A robot's gripper has two opposed fingers that stay parallel as they close. They must hold round bars as well as flat packages, and the backs of their tips must be able to force a bag or a door gap open. Design one finger to serve on both sides: 200 a year.

Origin at the inner pivot, x toward the tip, y away from the other finger. The second pivot is at (-24, 32). At both pivots, links lie above and below with 60.4 mm between them. They turn on shoulder screws with 9 mm of M6 thread. With the gripper shut, the plane midway between the fingers is at y = -15.7.

Two rubber pads get bonded on: 44 × 32 × 5 mm for flat things, centred at x = 120, and 26 × 30 × 3 for round ones. Each finger presses with 220 N, 265 at peak, either way, while the links point ahead. They swing out to 82°, where the same drive torque would give 1900 N. Outdoor use.

Milled from 6061-T6, mostly from the two faces, since nearly all of the shape is a profile.

The root is 60 mm high and fits between the links with 0.2 mm a side. Tapped M6 holes, 14 deep, enter it from both faces at each pivot.

The blade is 32 mm wide, like the large pad. Its flat lies at y = -10.5, so with the 5 mm pad the fingers all but meet when shut. Nearer the root a vee about 20 mm deep centres round bars from 43 mm up, and the small pad goes on its outer slope. Thinner bars lie loose in the vee even with the gripper shut, and go between the flat pads.

Behind the vee about 16 mm remain. A peak load at the very tip gives 265 × 0.080 = 21 N m there, or 16 MPa, so there is metal to spare. It is cut away behind: a 10 mm web joins vee and root, and an 18 mm rib backs the tip. Four slots across that rib leave ridges that bite when the fingers spread things.

With the links at 82°, 1900 N at the tip would give 152 N m behind the vee, or 111 MPa, which the blade bears: 6061-T6 yields at 240. The link screws would not bear it: the inner pivot gets six times the load at the tip, 5.8 kN on each M6 thread, or 290 MPa in shear. So the drive's current must be cut with the cosine of the links' angle, to keep each finger within 265 N.

CAD program (FreeCAD, mm):

```python
"""Finger."""

import math
import FreeCAD as App
import Part
from FreeCAD import Vector


def both(v):
    return (-v, v)


GRIP_BODY = (68, 152, 60)
LINK_STEP = (-24, 32)
FINGER_W = 32
JAW_FACE = -10.5
JAW_X = 120
FINGER_ROOT = [(0, 0, 10), (14, -5, 5), (10, 16, 5), (*LINK_STEP, 10)]
FINGER_LINE = [(10, -10), (32, -10), (64, 12), (96, JAW_FACE), (144, JAW_FACE), (144, 4), (102, 4), (70, 28), (56, 28), (12, 21), (2, 27), (10, 12)]
FINGER_RIDGES = [113 + 8 * k for k in range(4)]
FINGER_RIB_W, FINGER_WEB_W = 18, 10  # the ridges stand on a rib, and a web joins the vee to the root
FINGER_RELIEFS = [(FINGER_RIB_W, [(88, 18), (110, -2), (154, -2), (154, 18)]), (FINGER_WEB_W, [(0, 25), (36, 13), (62, 32), (0, 32)])]


def prism(corners, z0, z1):
    """A solid from z0 to z1; each corner is a single point or the three points of an arc."""
    edges = []
    for corner, following in zip(corners, corners[1:] + corners[:1]):
        if len(corner) == 3:
            edges.append(Part.Arc(*corner).toShape())
        edges.append(Part.LineSegment(corner[-1], following[0]).toShape())
    face = Part.Face(Part.Wire(edges))
    face.translate(Vector(0, 0, z0))
    return face.extrude(Vector(0, 0, z1 - z0))


def polygon(points, rounded, r):
    """The corners of a polygon, with radius r at the rounded ones."""
    corners = []
    for before, point, after in zip(points[-1:] + points[:-1], points, points[1:] + points[:1]):
        p = Vector(*point, 0)
        if point not in rounded:
            corners.append([p])
            continue
        u = (Vector(*before, 0) - p).normalize()
        v = (Vector(*after, 0) - p).normalize()
        angle = u.getAngle(v) / 2
        setback = r / math.tan(angle)
        middle = p + (u + v).normalize() * (r / math.sin(angle) - r)
        corners.append([p + u * setback, middle, p + v * setback])
    return corners


def wrap(circles):
    """A band anticlockwise round circles (x, y, r): centre, r, and the angles at which it meets and leaves each."""
    normals = []
    for (x0, y0, r0), (x1, y1, r1) in zip(circles, circles[1:] + circles[:1]):
        normals.append(math.atan2(y1 - y0, x1 - x0) - math.acos((r0 - r1) / math.hypot(x1 - x0, y1 - y0)))
    return [(Vector(x, y, 0), r, a, a + (b - a) % math.tau) for (x, y, r), a, b in zip(circles, normals[-1:] + normals, normals)]


def polar(r, angle):
    return Vector(r * math.cos(angle), r * math.sin(angle), 0)


def outline(circles):
    """The arcs of such a band."""
    return [[c + polar(r, t) for t in (a, (a + b) / 2, b)] for c, r, a, b in wrap(circles)]


def drill(points, d, z0, z1):
    """Cutters for holes from z0 to z1."""
    return [Part.makeCylinder(d / 2, abs(z1 - z0), Vector(x, y, min(z0, z1))) for x, y in points]


half = GRIP_BODY[2] / 2
rounded = [p for p in FINGER_LINE if 11 < p[0] < JAW_X]
finger = prism(polygon(FINGER_LINE, rounded, 8), -FINGER_W / 2, FINGER_W / 2)
for side in both(1):
    for left, corners in FINGER_RELIEFS:
        z = side * left / 2
        finger = finger.cut(prism(polygon(corners, [corners[1]], 8), z, z + side * FINGER_W))
finger = finger.fuse(prism(outline(FINGER_ROOT), -half, half)).removeSplitter()
for side in both(1):
    for hole in drill([(0, 0), LINK_STEP], 6, side * half, side * (half - 14)):
        finger = finger.cut(hole)
for x in FINGER_RIDGES:  # ridges for spreading things apart
    finger = finger.cut(Part.makeBox(5, 4, FINGER_W, Vector(x - 2.5, FINGER_LINE[5][1] - 2, -FINGER_W / 2)))

result = finger.removeSplitter()
Part.show(result)
```
